In an over-centre latch, a hand lever drives a threaded 4 mm rod through a pin that must turn freely in the lever's tip. The tip is 14 mm wide and has two cheeks, each 2.7 mm thick with an 8 mm reamed hole, 8.6 mm apart; the rod, with an M4 x 0.7 thread, meets the pin midway between them at right angles and pushes with up to 1,850 N as the latch passes dead centre. It works outdoors, must not wander sideways, and 600 are needed a year.

The rod loads the middle of the pin while the cheeks hold its ends, 11.3 mm apart between their centres. Spread over the rod's 4 mm, that is 1,850 × (11.3 - 2) / 4 = 4.3 N m on a section already drilled for the thread, or about 300 MPa. Soft stainless would yield, so the pin is C45 bar, zinc-plated against rain.

It is turned to 7.96 mm, 0.04 mm under the reamed holes, with a small lead-in at each end. An M4 x 0.7 thread is then tapped across its middle in a jig. The rod screwed through this thread also keeps the pin between the cheeks, so it needs no head or clip.

The pin is 17 mm long and stands 1.5 mm proud on each side of the lever. Each end has a shallow 2.5 mm recess.

The part in CadQuery (millimetres):

```python
"""Knee pin."""

import cadquery as cq

BARREL_D = 8
TIP_HALF = 7
LINK_D = 4


def plain_pin(d, half):
    """0.04 under its reamed holes, with a lead-in."""
    r = d / 2 - 0.02
    return cq.Workplane("XY").cylinder(2 * half, r).faces(">Z").edges().chamfer(0.3)


half = TIP_HALF + 1.5

link_hole = cq.Workplane("YZ").circle(LINK_D / 2).extrude(BARREL_D, both=True)

result = (
    plain_pin(BARREL_D, half)
    .cut(link_hole)
    .faces(">Z")
    .workplane(origin=(0, 0, half))
    .hole(2.5, 1)
    .faces("<Z")
    .workplane(origin=(0, 0, -half))
    .hole(2.5, 1)
)
```
